This piece is the feet and lower belly of a dinosaur toy that babies slap. Heights are from the floor.

- A ring sits on its top rim, 38 mm up and 137.4 mm in outside diameter.
- Four 2.9 x 13 mm tapping screws come up through it, on a 63 mm radius at 45 degrees to the front. 11 mm of each must stand above the rim.
- A 5 x 20 mm steel dowel stands on the axis with its top at 44 mm. A rotor turns on it; near the axis nothing may rise above 37 mm, and the rotor's floor is at 48 mm.

A slap brings about 350 N down, through the dowel or the rim. A sideways drop puts about 180 N across the dowel, between 38 and 44 mm up. The toy must stand on a 10 degree slope with its mass centre as high as 177 mm. Indoor use, wiped clean. 200,000 a year.

Stability and the dowel decide this piece. Four feet with three toes each reach 77.6 mm from the axis. The nearest tipping edge is 64 mm out, so the toy tips at about 20 degrees.

It is moulded in ABS. The feet spread out beneath a bowl that also widens upward, so no straight pull frees the outside. Four side slides form it, and the feet are hollow from below with 2 mm walls.

The dowel is pressed 12 mm deep into a central hub, with 0.08 mm of interference. A 2 mm wall alone would be weak against 180 N sideways, so the hub flares to 15 mm radius at the bowl's floor and six 1.8 mm ribs brace it up to its top at 36 mm. It is cored from below, leaving 2.5 mm under the dowel.

The screws sit in wells that open into the hollow feet. Their heads bear 2 mm under the rim, which leaves the 11 mm asked for.

CAD program (CadQuery, mm):

```python
"""Base."""

import math

import cadquery as cq

WALL = 2
TAPER = 0.6  # draft, degrees
DRAFT = math.tan(math.radians(TAPER))
CLEAR_D = 3.3
PIN_D = 5
PIN_L = 20
PIN_IN = 12
PRESS = 0.08  # on the pin's diameter
BASE_H, SKIRT_R, BOWL_Z = 38, 40, 4
BOWL = [(37, BOWL_Z), (48, 7.8), (56, 13), (62, 19), (66, 26.5), (68.1, 33), (68.7, BASE_H)]
FEET, FOOT_AT = 4, 44.8
FOOT = [(29.8, 0), (28.8, 11), (26.2, 22), (19.5, 36)]
TOE_AT, TOE_R, TOE_ANGLE, TOE_BLEND = 22, 10.8, 47, 1.5
HUB_H, HUB_R, HUB_RIBS, WELL_D = 36, 15, 6, 6.2
RIB_AT = 63
PIN_Z = HUB_H - PIN_IN


def inset(curve, wall):
    """The curve that lies one wall inside this one."""
    steps = [0.0]
    for a, b in zip(curve, curve[1:]):
        steps.append(steps[-1] + math.dist(a, b))
    edge = cq.Edge.makeSpline([cq.Vector(*p) for p in curve], parameters=steps)
    ways = [edge.tangentAt(step, mode="parameter") for step in steps]
    return [(r - wall / way.y, z) if way.y > abs(way.x) else (r, z + wall / way.x) for (r, z), way in zip(curve, ways)]


def turned(curve, wall=0):
    """The solid of revolution within a curve, less a wall."""
    curve = inset(curve, wall)
    return (
        cq.Workplane("XZ")
        .moveTo(0, curve[0][1])
        .lineTo(*curve[0])
        .spline(curve[1:], includeCurrent=True)
        .lineTo(0, curve[-1][1])
        .close()
        .revolve(360, (0, 0, 0), (0, 1, 0))
    )


def drafted(d, length, way=-1):
    """A standing boss or hole that narrows (-1) or widens (1) by the draft."""
    return cq.Workplane(obj=cq.Solid.makeCone(d / 2, d / 2 + way * length * DRAFT, length))


def over_feet(body, radius):
    """The body over each of the feet, its X pointing outwards."""
    return (
        cq.Workplane()
        .polarArray(radius, 180 / FEET, 360, FEET)
        .eachpoint(lambda place: body.val().moved(place), True, combine=True)
    )


def foot(wall):
    """One foot with three toes, pointing along X, less a wall."""
    paw = turned(FOOT, wall).rotate((0, 0, 0), (0, 0, 1), 180)
    toe = (
        cq.Workplane()
        .sphere(TOE_R - wall, angle1=0)
        .rotate((0, 0, 0), (0, 0, 1), 180)
        .translate((TOE_AT, 0, 0))
    )
    for angle in (-TOE_ANGLE, 0, TOE_ANGLE):
        paw = paw.union(toe.rotate((0, 0, 0), (0, 0, 1), angle))
    return paw.edges().filter(lambda e: 1 < e.Center().z < TOE_R).fillet(TOE_BLEND + wall)


floor, boss = BOWL_Z + WALL, PIN_D / 2 + WALL

# screw seats over the feet
towers = over_feet(drafted(WELL_D + 2 * WALL, BASE_H + 1), RIB_AT).intersect(turned(BOWL, 0.75 * WALL))

# they brace the hub up to its top
ribs = (
    cq.Workplane(origin=(0, 0, floor))
    .polarArray(HUB_R, 0, 360, HUB_RIBS)
    .rect(2 * (HUB_R - WALL), 0.9 * WALL)
    .extrude(HUB_H - floor, taper=TAPER)
    .intersect(turned([(HUB_R + 5, floor), (boss - 0.3, HUB_H)]))
)

# the feet are hollow from below
base = (
    drafted(2 * SKIRT_R, 2 * BOWL_Z)
    .union(over_feet(foot(0), FOOT_AT))
    .cut(drafted(2 * (SKIRT_R - WALL), 2 * BOWL_Z))
    .cut(over_feet(foot(WALL), FOOT_AT))
)
base = base.union(turned(BOWL)).cut(turned(BOWL, WALL)).union(towers)

well = (
    drafted(WELL_D, BASE_H - TOE_R, 1)
    .rotate((0, 0, 0), (1, 0, 0), 180)
    .translate((0, 0, BASE_H - WALL))
    .union(cq.Workplane(origin=(0, 0, BASE_H - WALL)).circle(CLEAR_D / 2).extrude(1.5 * WALL, both=True))
)
base = base.cut(over_feet(well, RIB_AT))

# Hollow hub for the pivot pin
hub = (
    cq.Workplane("XZ")
    .polyline([(0, floor), (HUB_R, floor), (boss + 0.1, PIN_Z + WALL), (boss, HUB_H), (0, HUB_H)])
    .close()
    .revolve(360, (0, 0, 0), (0, 1, 0))
)
hollow = (
    cq.Workplane("XZ")
    .polyline([(0, BOWL_Z), (HUB_R - 1.3, BOWL_Z), (boss, PIN_Z - 2.5), (0, PIN_Z - 2.5)])
    .close()
    .revolve(360, (0, 0, 0), (0, 1, 0))
)
pin = cq.Workplane(origin=(0, 0, PIN_Z)).circle((PIN_D - PRESS) / 2).extrude(PIN_L)
base = base.union(hub).union(ribs).cut(hollow).cut(pin)

result = base
```
